The moving plate of a vertical axis carries an electric screwdriver, which an air cylinder pushes down to the screw. Thirty a year, indoors.

Zero is the centre of the carriage's screw pattern, on its front face; x is to the right, y up.

- Carriage: two upright faces, 78 mm over all, with M4 threads at x ±34, y ±17 and ±41.
- Tool guide: a size 12 rail, 226 mm long, upright at x 4, on the front. It has nine M3 screws at 25 mm pitch, from y −153 to 47.
- Air cylinder's bracket: seats on top at y 61, with M4 screws at x 0 and ±26, 4 mm ahead of the carriage's face.
- A stop bar seats underneath at y −167, with M4 screws at x ±25, also 4 mm ahead.
- Depth switch: on the front, two M3 screws at x −22, y −150 and −133.

The cylinder pushes up with 100 N, at x 26 and 44 mm ahead of the carriage's face. The carriage's screws must not stand in the tool's way.

Five neighbours fix the outline at 78 × 228 mm. What I choose is the thickness, and the screws in the two ends settle it: an M4 thread in the edge of an 8 mm plate has 2 mm of metal on each side. Thinner, and those walls get weak.

At 8 mm the plate is also strong and stiff enough. The cylinder's 100 N acts 40 mm ahead of the plate's middle, which is 4 N m. It comes in near the right edge, so I let the right half carry it alone. At the upper row of screws, with the counterbore taken off, 31 mm of width are left, and that gives about 12 MPa; 6061-T6 yields at about 240. The 20 mm of plate above that row tilt by 0.0007 rad, which lifts the cylinder by about 0.03 mm.

- **Carriage screws:** eight counterbores, 4.5 mm deep, sink the heads below the front face and leave 3.5 mm under them.
- **Rail and switch:** M3 threads right through, quick to tap and to clean.
- **Edges:** M4, blind, 12 mm deep on top where the cylinder pulls, and 8 mm below.

It is milled from 6061 plate in two set-ups, and the edges are tapped in a jig. The low weight helps the vertical drive.

The model, in CadQuery:

```python
"""Slide plate. Zero is the middle of its lower edge, on the back face; the brief's zero lies 167 mm higher."""

import cadquery as cq


def grid(dx, dy, x=0, y=0):
    """The four corners of a rectangle about (x, y)."""
    return [(x + i * dx / 2, y + j * dy / 2) for i in (-1, 1) for j in (-1, 1)]


def row(count, pitch, middle=0):
    """Evenly spaced places about a middle."""
    return [middle + (k - (count - 1) / 2) * pitch for k in range(count)]


PITCH = {3: 0.5, 4: 0.7, 5: 0.8, 6: 1}
CLEAR = {3: 3.4, 4: 4.5, 5: 5.5, 6: 6.6}
SINK_D = {3: 6.5, 4: 8, 5: 10, 6: 11}
SINK = {3: 3.3, 4: 4.5, 5: 5.5, 6: 6.5}
GUIDE_12 = {"pitch": 25, "screw": 3, "head": 6}
SWITCH_HOLES = row(2, 17)
Z_EAR_Y = 176
Z_EAR_SCREWS = [*grid(68, 82), *grid(68, 34)]
SLIDE = (78, 228, 8)
SLIDE_Y = 9
TOOL_RAIL_X, TOOL_RAIL_L = 4, 226
BIT_STROKE = 50
STOP_BAR_SCREWS = row(2, 50)
DEPTH_FLAG = (26, 20, 24)
DEPTH_FLAG_X = -22
DEPTH_FLAG_Y = 97
DEPTH_WINDOW = 0.5  # the depth switch trips that far before the tool reaches its full depth
BRACKET_SCREWS = row(3, 26)


def shifted(points, dx, dy):
    return [(x + dx, y + dy) for x, y in points]


def tap_edge(body, edge, size, places, depth):
    """Blind threads in an edge face, plain at their major diameter; drilled three pitches deeper."""
    points = [(x, 0) for x in places]
    middle = (0, 0, SLIDE[2] / 2)
    for d, deep in ((size, depth), (size - PITCH[size], depth + 3 * PITCH[size])):
        body = body.faces(edge).workplane(origin=middle).pushPoints(points).hole(d, deep)
    return body


def rail_holes(guide, length, middle=0):
    return row(int((length - 2 * guide["head"]) // guide["pitch"]) + 1, guide["pitch"], middle)


def depth_switch_y():
    return DEPTH_FLAG_Y - DEPTH_FLAG[0] / 2 - BIT_STROKE + DEPTH_WINDOW


wide, high, thick = SLIDE
rail_taps = [(TOOL_RAIL_X, y) for y in rail_holes(GUIDE_12, TOOL_RAIL_L, high / 2)]
switch_taps = [(DEPTH_FLAG_X, depth_switch_y() + y - SLIDE_Y) for y in SWITCH_HOLES]

slide = (
    cq.Workplane("XY")
    .box(wide, high, thick, centered=(True, False, False))
    .faces(">Z")
    .workplane(origin=(0, 0, 0))
    .pushPoints(shifted(Z_EAR_SCREWS, 0, Z_EAR_Y - SLIDE_Y))
    .cboreHole(CLEAR[4], SINK_D[4], SINK[4])
    .faces(">Z")
    .workplane(origin=(0, 0, 0))
    .pushPoints(rail_taps + switch_taps)
    .hole(GUIDE_12["screw"])
)
slide = tap_edge(slide, ">Y", 4, BRACKET_SCREWS, 12)
slide = tap_edge(slide, "<Y", 4, STOP_BAR_SCREWS, 8)

result = slide
```
